- Backs up the contact spring of an outdoor fuse cutout and keeps rain and ice off the contact below.
- Datum: the axis of the M8 bolt that clamps it at the rear, between a 5 mm steel bracket below and a copper contact strip above.
- A 5 mm rivet, 25 mm ahead, lines it up with its neighbours.
- The copper strip, 27 mm wide and 1.5 mm thick, has to pass down through it, starting its slope of 32 degrees at 35 mm ahead.
- Spring: 24.5 mm outside, centred 106 mm ahead, pushing up with as much as 130 N.
- Guide pin: 6 mm, on the spring's axis. It slides through and tilts by up to 4 degrees; its 11 mm head must stop on top.
- The lug and bracket underneath are up to 28 mm wide. Rubber begins 33 mm behind the bolt.
- Yearly need: 20,000.

The spring pushes up far from the bolt, so stiffness comes first. Beside the opening for the copper strip the moment is up to 130 N × 73 mm = 9.5 Nm. A flat sheet 40 mm wide and 1.5 mm thick would see about 630 MPa even without an opening. Folded into a channel with 22 mm sides, the same sheet sees about 32 MPa there, and the sides shelter the contact.

The channel is 40 mm wide, which leaves 37 mm inside for lug and bracket. It runs from 26 mm behind the bolt to 134 mm ahead, so it covers the spring and stays off the rubber.

The window is 10 × 28 mm. The guide pin's hole is 7.5 mm: loose enough for the tilt, small enough to stop the head. Stainless 304 needs no coating that the sliding pin could wear through. A progressive die pierces, notches and folds it, and the free corners are rounded.

The model, in build123d:

```python
"""Hood."""

from build123d import *

BOLT_HOLE = 9
BOLT_X = 65
RIVET_PLAY = 0.2
TUBE_X = 171
CAP_X = TUBE_X - BOLT_X
LEAF_W = 27
HOOD_T, HOOD_W, HOOD_H, HOOD_R, HOOD_X, HOOD_CORNER = 1.5, 40, 22, 1.5, (-26, 134), (7, 12)
WINDOW_X, WINDOW_W = (33, 43), LEAF_W + 1  # the copper strip (the leaf) passes down through the hood here
WINDOW = [(WINDOW_X[end], side * WINDOW_W / 2, 0.8) for end, side in ((0, -1), (1, -1), (1, 1), (0, 1))]
HOOD_RIVET_D = 5
HOOD_RIVET_X = 25
GUIDE_HOLE = 7.5


def outline(corners):
    """A face through corners (x, y) or (x, y, radius)."""
    with BuildSketch(mode=Mode.PRIVATE) as sketch:
        with BuildLine():
            Polyline([c[:2] for c in corners], close=True)
        make_face()
        for x, y, radius in (c for c in corners if len(c) == 3):
            fillet(sketch.vertices().sort_by_distance((x, y, 0))[0], radius)
    return sketch.sketch


def strip(path, thickness, width, radius):
    """A strip bent along a middle line in XZ, with that inside radius."""
    with BuildPart(mode=Mode.PRIVATE) as body:
        with BuildLine(Plane.XZ) as middle:
            FilletPolyline(path, radius=radius + thickness / 2)
        with BuildSketch(Plane(middle.line @ 0, x_dir=(0, 1, 0), z_dir=middle.line % 0)):
            Rectangle(width, thickness)
        sweep(path=middle.line)
    return body.part


def channel(width, height, thickness):
    """The middle line of a channel, from its outside sizes; the web lies at 0."""
    y, z = (width - thickness) / 2, height - thickness / 2
    return [(-y, z), (-y, 0), (y, 0), (y, z)]


back, front = HOOD_X
with BuildPart() as hood:
    with Locations(Pos((back + front) / 2) * Rot(180, 0, 90)):
        add(strip(channel(HOOD_W, HOOD_H, HOOD_T), HOOD_T, front - back, HOOD_R))
    for side, radius in zip((0, -1), HOOD_CORNER):
        fillet(hood.edges().filter_by(Axis.Y).group_by(Axis.Z)[0].group_by(Axis.X)[side], radius)
    extrude(outline(WINDOW), amount=HOOD_T, both=True, mode=Mode.SUBTRACT)
    Hole(BOLT_HOLE / 2)
    with Locations((HOOD_RIVET_X, 0)):
        Hole((HOOD_RIVET_D + RIVET_PLAY) / 2)
    with Locations((CAP_X, 0)):
        Hole(GUIDE_HOLE / 2)

result = hood.part
```
